- The centre of a two-blade model helicopter's rotor: it joins the shaft to the spindle that carries the blades.
- Datum: where the shaft axis (z, up) meets the spindle axis (x).
- Spindle: 8 mm, floating in two 8 x 3 mm O-rings at each end, squeezed about 13%. The blade grips' shims start at x = ±17.
- Shaft: 9.97 mm, its top at z = −11.5, with a 4.1 mm cross hole along y at z = −18.
- Two follower arms pivot on M3 screws parallel to y at z = −33.5: one at x = −8.5 against a face at y = 8, the other at x = 8.5 against y = −8.
- Raised and tilted, the swashplate comes up to z = −40 within 19 mm of the shaft axis.
- Loads: 9 N m about the shaft and 360 N along it, either way. The blades' pull stays in the spindle.
- 1,000 a year.

One block of 6061-T6 is milled to a barrel for the spindle, a column for the shaft and a foot for the followers.

The barrel is 34 mm long and 22 mm high. Each end has a seat 13.2 mm in diameter and 6.4 mm deep. That leaves 2.6 mm for the 3 mm O-rings, a squeeze of 13%. Between the seats a 9 mm bore lets the spindle rock.

The column is 15 x 16 mm, with a 10 mm bore for the shaft. An M4 bolt through the cross hole carries torque and lift. In the two 3 mm walls the torque gives about 690 N each, or 58 MPa of bearing pressure.

A 1 mm slit runs up the foot to z = −25. Each follower's screw passes one half and threads into the other, so the two pivots also clamp the foot on the shaft and take out its play.

The foot ends at z = −38, 2 mm above the swashplate at its highest. The block is drilled and reamed in a jig, slit and anodised.

The model, in OpenSCAD:

```openscad
// Head block.

$fn = 96;

SIDES = [1, -1];
CLEAR = 3.4;
BOLT_HOLE = 4.1;
SHAFT_D = 10;
SHAFT_Z = [127, 295];
HUB_Z = 306.5;
BARREL_D = 22;
BARREL_L = 17;
COLUMN = 8;
COLUMN_R = 4.5;
HEAD_BOLT_Z = -18;
FOOT_D = 9;
FOOT_R = 2;
SLIT = 1;
SLIT_TOP = -25;
FOLLOWER_X = 8.5;
FOLLOWER_Z = -33.5;
FOLLOWER_HOLE = 3;
SPINDLE_D = 8;
DAMPER_SEAT = [13.2, 6.4];

eps = 0.01;

// Extrudes a y-z profile along x, centred.
module along_x(length) {
    rotate([90, 0, 90])
        linear_extrude(length, center = true)
            children();
}

module barrel() {
    along_x(2 * BARREL_L)
        intersection() {
            circle(d = BARREL_D);
            square([BARREL_D - 1.4, 2 * BARREL_D], center = true);
        }
}

// The column, with fillets where its sides run into the barrel.
module column() {
    fillet_y = COLUMN + COLUMN_R;
    fillet_z = -sqrt(pow(BARREL_D / 2 + COLUMN_R, 2) - pow(fillet_y, 2));

    along_x(2 * (COLUMN - 0.5)) {
        translate([-COLUMN, FOLLOWER_Z])
            square([2 * COLUMN, -FOLLOWER_Z]);
        difference() {
            polygon([[0, 0], [-fillet_y, fillet_z], [fillet_y, fillet_z]]);
            for (s = SIDES)
                translate([s * fillet_y, fillet_z])
                    circle(r = COLUMN_R);
        }
    }
}

module foot() {
    translate([0, 0, FOLLOWER_Z])
        rotate([90, 0, 0])
            linear_extrude(2 * COLUMN, center = true)
                offset(r = FOOT_R)
                    offset(delta = -FOOT_R)
                        square([2 * FOLLOWER_X + FOOT_D, FOOT_D], center = true);
}

module head() {
    seat_d = DAMPER_SEAT[0];
    seat_depth = DAMPER_SEAT[1];

    difference() {
        union() {
            barrel();
            column();
            foot();
        }

        // shaft
        translate([0, 0, FOLLOWER_Z - FOOT_D / 2 - eps])
            cylinder(d = SHAFT_D, h = SHAFT_Z[1] - HUB_Z - FOLLOWER_Z + FOOT_D / 2 + 1 + eps);

        // head bolt
        translate([0, 0, HEAD_BOLT_Z])
            rotate([90, 0, 0])
                cylinder(d = BOLT_HOLE, h = 2 * COLUMN + 2 * eps, center = true);

        // slit
        translate([0, 0, FOLLOWER_Z])
            cube([40, SLIT, 2 * (SLIT_TOP - FOLLOWER_Z)], center = true);

        // spindle
        rotate([0, 90, 0])
            cylinder(d = SPINDLE_D + 1, h = 2 * BARREL_L + 2 * eps, center = true);

        for (s = SIDES) {
            // damper seat
            translate([s * (BARREL_L - seat_depth), 0, 0])
                rotate([0, s * 90, 0])
                    cylinder(d = seat_d, h = seat_depth + eps);

            // each follower's screw draws the slit shut
            translate([-s * FOLLOWER_X, 0, FOLLOWER_Z]) {
                rotate([-s * 90, 0, 0])
                    cylinder(d = CLEAR, h = COLUMN + eps);
                rotate([s * 90, 0, 0])
                    cylinder(d = FOLLOWER_HOLE, h = COLUMN + eps);
            }
        }
    }
}

head();
```
